- Frames a satellite receiver let into the top of a drone's fuselage, and keeps it from lifting out.
- Datum: the floor of a shallow square recess in the fuselage, 45.4 across, on which this piece is taped.
- Receiver: 38 × 38 mm, 20 g, standing in a deeper pocket; its top is 5.9 above the datum.
- The skin around the recess is about 4 above the datum on the centreline and 1 at the sides.
- The antenna fills the receiver's top and must see the sky; a compass sits beneath it. No metal.
- Load: about 5 N upward, when the aircraft rebounds from a landing.
- In the airstream and sun; it must peel off to change the receiver.
- 100 a year.

A square ring with an inward lip holds the receiver without covering it. The ring is 45 mm outside and 38.4 inside, so it drops into its recess and over the receiver with 0.2 mm a side. The 3.3 mm wall gives the tape a useful footprint.

The lip is 1.2 mm thick and leaves a 36 mm window, so it overlaps the receiver by 1 mm all round. That is enough for 5 N and leaves nearly the whole antenna open.

The total height is 7.1 mm, of which about 3 stands above the skin on the centreline and 6 at the sides. A 1.6 mm chamfer round the top eases the step for the air but doesn't remove it: below the chamfer about 1.5 mm stays upright on the centreline and 4.5 at the sides, which costs a little drag.

PETG is clear to radio and doesn't disturb the compass. Printed on its top face, the lip is laid down first and the walls rise from it, so nothing needs support.

The model, in build123d:

```python
"""Receiver bezel."""

from types import SimpleNamespace
from build123d import *

GPS = SimpleNamespace(station=407.5, side=38, height=13, floor=134.5, seat=141.6, bezel=45, top=148.7)
SUB = Mode.SUBTRACT
UP = (Align.CENTER, Align.CENTER, Align.MIN)

with BuildPart() as part:
    with BuildSketch():
        RectangleRounded(GPS.bezel, GPS.bezel, 2.5)
    extrude(amount=GPS.top - GPS.seat)
    chamfer(part.edges().group_by(Axis.Z)[-1], 1.6)
    Box(GPS.side + 0.4, GPS.side + 0.4, GPS.floor + GPS.height - GPS.seat, align=UP, mode=SUB)
    with BuildSketch():
        RectangleRounded(GPS.side - 2, GPS.side - 2, 2)
    extrude(amount=GPS.top - GPS.seat, mode=SUB)

result = part.part
```
